- Keeps a pulley or pinion from sliding off a gearbox shaft.
- Shaft: 20 mm diameter, with an M6 thread 16 mm deep in its end. Behind the wheel it steps up to 30 mm, and the wheel sits against that shoulder.
- The wheel's face stands 1 mm beyond the shaft's end. Its 20 mm bore has a keyway 6 mm wide that reaches 12.8 mm from the axis.
- On the pulleys that face lies at the bottom of a recess 30 mm wide and 5.5 mm deep.
- The teeth give no thrust. The cap holds a wheel of up to 1.2 kg against shaking; on one shaft, which points down, it carries the wheel's weight.
- Oil mist.
- Three in each robot, 450 a year.

A plain disc does this. At 26 mm diameter it overlaps the 20 mm bore by 3 mm all round and still drops into the 30 mm recess with 2 mm to spare. It also covers the keyway to within its corners.

Because the wheel stands 1 mm proud of the shaft, the disc bears on the wheel and not on the shaft's end, so the screw really clamps. One 6.6 mm hole in the middle takes the M6.

The disc is laser-cut from 4 mm mild steel and zinc-plated against the mist. It has no step or countersink, so it can go on either way round, and the same piece serves pulleys and pinion.

The model, in build123d:

```python
"""Shaft cap."""

from build123d import *

Z = Vector(0, 0, 1)
UP = (Align.CENTER, Align.CENTER, Align.MIN)
DOWN = (Align.CENTER, Align.CENTER, Align.MAX)
CLEAR = {3: 3.4, 4: 4.5, 5: 5.5, 6: 6.6, 8: 9, 10: 11, 16: 17.5, 20: 22}
SHAFT_CAP_D, SHAFT_CAP_T = 26, 4


def frame(origin, z, x=None):
    return Plane(origin=origin, x_dir=x, z_dir=z).location


def spots(way, points):
    """Places on a face that looks along way."""
    return [frame(point, way) for point in points]


def level(points, z=0):
    return spots(Z, [(x, y, z) for x, y in points])


def drill(places, diameter, depth):
    with Locations(*places):
        Cylinder(diameter / 2, depth, align=DOWN, mode=Mode.SUBTRACT)


def rod(diameter, start, end, at=Location(), mode=Mode.ADD):
    with Locations(at * Pos(0, 0, min(start, end))):
        Cylinder(diameter / 2, abs(end - start), align=UP, mode=mode)


with BuildPart() as cap:
    rod(SHAFT_CAP_D, 0, SHAFT_CAP_T)
    drill(level([(0, 0)], SHAFT_CAP_T), CLEAR[6], SHAFT_CAP_T)

result = cap.part
```
